- Gives a toy robot's drive wheel its grip on hard floors and short rugs, without marking them.
- Wheel: a POM rim, 21 mm across and 5.1 mm wide, with a flange of 22.6 mm at one side and nothing at the other. The tyre goes on from the open side and must not creep or walk off.
- The axle's centre is 11 mm above the underside of the sole; the tyre should stand 1.5 to 2.5 mm below that.
- Beside the wheel there is 0.8 mm free.
- Load: a robot of up to 600 g on four such wheels and two rollers; up to 1.6 N of drive at each tread. The robot also turns on the spot, which drags the tread sideways.
- 400,000 a year.

POM offers almost nothing for glue to hold, so the tyre has to grip by its own stretch. Its bore is 19.6 mm for a 21 mm rim: 7 % of stretch, still easy to push on by hand. Through its thickness the ring is stretched by 6 % on average. In a TPE of Shore A 60 (about 3.6 MPa) it then pulls with 3.6 × 0.06 × 13.3 mm² = 2.87 N, and presses on the rim with 2π × 2.87 = 18 N in all. At a friction of 0.4 that holds 7.2 N when new, and about 3.6 N once the TPE has relaxed by half. The drive of 1.6 N at the tread asks for 2 N at the rim, and with up to 1.5 N of sideways drag it is 2.5 N. A bore of 20.4 mm, with 3 % of stretch, would hold only about 1.3 N once relaxed, and the tyre would creep under the drive alone.

The outside is 25 mm as moulded, and about 26.2 mm once the tyre is stretched onto the rim. With the axle 11 mm above the sole, the tread stands about 2.1 mm below it, within the range. That leaves 2.6 mm of soft material over the rim. Moulded at 26 mm, the tyre would come to about 27.2 mm on the rim and stand 2.6 mm below the sole, which is too far.

It is 5.1 mm wide and fills the rim from the flange to the open edge. The flange stops it on one side. Both outer corners are rounded by 1 mm.

TPE is injection moulded like any other plastic and needs no curing, which suits 400,000 a year better than vulcanised rubber. The plain ring parts at the middle of its width, and being soft it strips off the core without a slide.

The part in CadQuery (millimetres):

```python
"""Tyre, as moulded. The axle is z; z = 0 is the far face of the wheel's flange, which is 0.9 mm thick, and TYRE_W runs from there to the rim's open edge."""

import cadquery as cq

TYRE_D = 25  # about 26.2 on the rim
TYRE_W = 6
RIM_D = 21

tyre = (
    cq.Workplane("XY", origin=(0, 0, 0.9))
    .circle(TYRE_D / 2)
    .extrude(TYRE_W - 0.9)
    .edges("%CIRCLE")
    .fillet(1)
    .cut(
        cq.Workplane("XY").circle(RIM_D / 2 - 0.7).extrude(TYRE_W + 1)
    )  # the bore is 7 % under the rim, and grips by that stretch
)

result = tyre
```
